This is the dry box for the power electronics of an underwater vehicle. A separate flat lid closes its top; their joint is yours to set out.

Datum: centre of the underside, y aft, z up.

- Outside pressure 3.02 MPa, salt water, -10 to 50 °C.
- It stands on a plate with 4.5 mm holes at (±30, ±51.5). The plate is flat to x = ±39.2 and to y = -61. Height without lid: 45 at most, so that the plugs on the lid clear the float above.
- On the floor: a converter losing 52 W, 77 at peak, its middle at x = 11, with M3 screws at x = 2.5 and 19.5, y = ±35. Its soft heat pad is 34 x 60 x 0.5, to be squeezed by a fifth.
- Also on the floor: a modem with M3 screws at (-18.5, ±35), a fuse at (-7, 35), and earth screws at (-7, -34.5) and (-10, -41.5).
- A circuit board of 56 x 92 hangs from the lid, 12 below it. Allow 35 of depth inside.
- Tether connector M10 x 1 in the aft wall, at x = 17, z = 22.
- Yearly need: 200.

Pressure on flat faces and 77 W of heat both call for thick aluminium. 6061-T6 is milled from the block and hard anodised; at 200 a year a casting would still need every sealing face machined. The hard coat insulates, so the threads of the two earth screws and a 7 mm seat round each are masked: the earth lugs must lie on bare metal.

The box is 78 x 114 x 44, which just fits the flat of the plate. Its room is 60 x 96 and 36 deep, with 7 mm corners for a long cutter. The 8 mm floor carries 0.468 x 3.02 x 60² / 8² = 80 MPa, and 88 in the pad's recess; the alloy yields at 240 or more. A 5 mm floor would reach about 200 before counting its screw holes.

The 9 mm walls give the rim room for an O-ring groove and, outside it, eight M3 lid screws. They also give the tether's connector its thread.

A recess 0.4 deep sets the pad's squeeze when the converter is screwed down on the floor. The mounting threads enter the walls from below, so none opens into the room.

The model, in build123d:

```python
"""Power housing."""

import math
from build123d import *

PITCH = {2: 0.4, 2.5: 0.45, 3: 0.5, 4: 0.7, 5: 0.8, 6: 1, 10: 1}
GLAND_DEPTH = 1.2
GLAND_WIDTH = 2.1
PORT_D = 10
POWER_SIZE = (78, 114, 44)
POWER_WALL = 9
POWER_FLOOR = 8
POWER_ROOM = (POWER_SIZE[0] - 2 * POWER_WALL, POWER_SIZE[1] - 2 * POWER_WALL, 7)
POWER_LID_SCREWS = [(sx * 35.8, y) for sx in (1, -1) for y in (-46, 0, 46)] + [(0, 53.8), (0, -53.8)]
POWER_FEET = [(sx * 30, sy * 51.5) for sx in (1, -1) for sy in (1, -1)]
TETHER_PORT = (17, 22)
CONVERTER = (11, 35)
MODEM = (-18.5, 21)
BRICK_SCREWS = 35
CONVERTER_SCREWS = 8.5
PAD_RECESS = (36, 62, 6.4)
PAD_RECESS_DEPTH = 0.4
FUSE_SCREW = (-7, 35)
EARTH_SCREWS = [(-7, -34.5), (-10, -41.5)]


def outline(corners, plane=Plane.XY):
    """A closed outline with rounded corners, as a sketch on the plane."""
    with BuildSketch() as sketch:
        with BuildLine():
            points = [Vector(*c[:2]) for c in corners]
            ends = []
            for k, corner in enumerate(corners):
                here = points[k]
                back, on = (points[k - 1] - here).normalized(), (points[(k + 1) % len(points)] - here).normalized()
                radius, half = (corner[2] if len(corner) > 2 else 0), math.radians(back.get_angle(on)) / 2
                reach = radius / math.tan(half)
                ends.append((here + back * reach, here + on * reach))
                if radius:
                    ThreePointArc(ends[-1][0], here + (back + on).normalized() * (radius / math.sin(half) - radius), ends[-1][1])
            for k in range(len(ends)):
                if (ends[k - 1][1] - ends[k][0]).length > 1e-6:
                    Line(ends[k - 1][1], ends[k][0])
        make_face()
    face = sketch.face()
    return plane * (face if face.normal_at().Z > 0 else -face)


def oblong(width, height, radius=0, at=(0, 0), grow=0):
    return [(at[0] + sx * (width / 2 + grow), at[1] + sy * (height / 2 + grow), radius + grow if radius else 0) for sx, sy in ((1, 1), (-1, 1), (-1, -1), (1, -1))]


def level(z):
    return Plane.XY.offset(z)


def spots(z, points, way=1):
    """Places on a face at z that looks along +z (way 1) or -z (way -1)."""
    return [Pos(x, y, z) * Rot(0 if way > 0 else 180, 0, 0) for x, y in points]


def spot(point, normal):
    return Location(Plane(point, z_dir=normal))


def drill(places, diameter, depth, sunk=0):
    """Holes that go in against each place's z; sunk is the diameter of a 90 degree countersink."""
    top = (Align.CENTER, Align.CENTER, Align.MAX)
    with Locations(*places):
        Cylinder(diameter / 2, depth, align=top, mode=Mode.SUBTRACT)
        if sunk:
            Cone(diameter / 2, sunk / 2, (sunk - diameter) / 2, align=top, mode=Mode.SUBTRACT)


def tap(places, size, depth, blind=True):
    """Tapped holes at the major diameter; a blind one is drilled two pitches deeper."""
    drill(places, size, depth)
    if blind:
        drill(places, round(size - PITCH[size], 2), depth + 2 * PITCH[size])


def face_gland(size, grow, plane):
    """An O-ring groove in a flat face, round an oblong opening."""
    outer, inner = (outline(oblong(*size, grow=grow + s * GLAND_WIDTH / 2), plane) for s in (1, -1))
    extrude(Face(outer.outer_wire(), [inner.outer_wire()]), GLAND_DEPTH, dir=-plane.z_dir, mode=Mode.SUBTRACT)


POWER_H = POWER_SIZE[2]
MODEM_HOLES = [(MODEM[0], end * BRICK_SCREWS) for end in (1, -1)]
CONVERTER_HOLES = [(CONVERTER[0] + side * CONVERTER_SCREWS, end * BRICK_SCREWS) for side in (1, -1) for end in (1, -1)]
TETHER_AT = spot((TETHER_PORT[0], POWER_SIZE[1] / 2, TETHER_PORT[1]), (0, 1, 0))

with BuildPart() as housing:
    extrude(outline(oblong(*POWER_SIZE[:2], 6)), POWER_H)
    extrude(outline(oblong(*POWER_ROOM), level(POWER_FLOOR)), POWER_H, mode=Mode.SUBTRACT)
    extrude(outline(oblong(*PAD_RECESS, (CONVERTER[0], 0)), level(POWER_FLOOR)), -PAD_RECESS_DEPTH, mode=Mode.SUBTRACT)
    face_gland(POWER_ROOM, 2, level(POWER_H))
    tap(spots(POWER_H, POWER_LID_SCREWS), 3, 7)
    tap(spots(0, POWER_FEET, -1), 4, 12.6)
    tap(spots(POWER_FLOOR, [*CONVERTER_HOLES, *MODEM_HOLES, FUSE_SCREW, *EARTH_SCREWS]), 3, 4.8)
    tap([TETHER_AT], PORT_D, POWER_WALL, blind=False)

result = housing.part
```
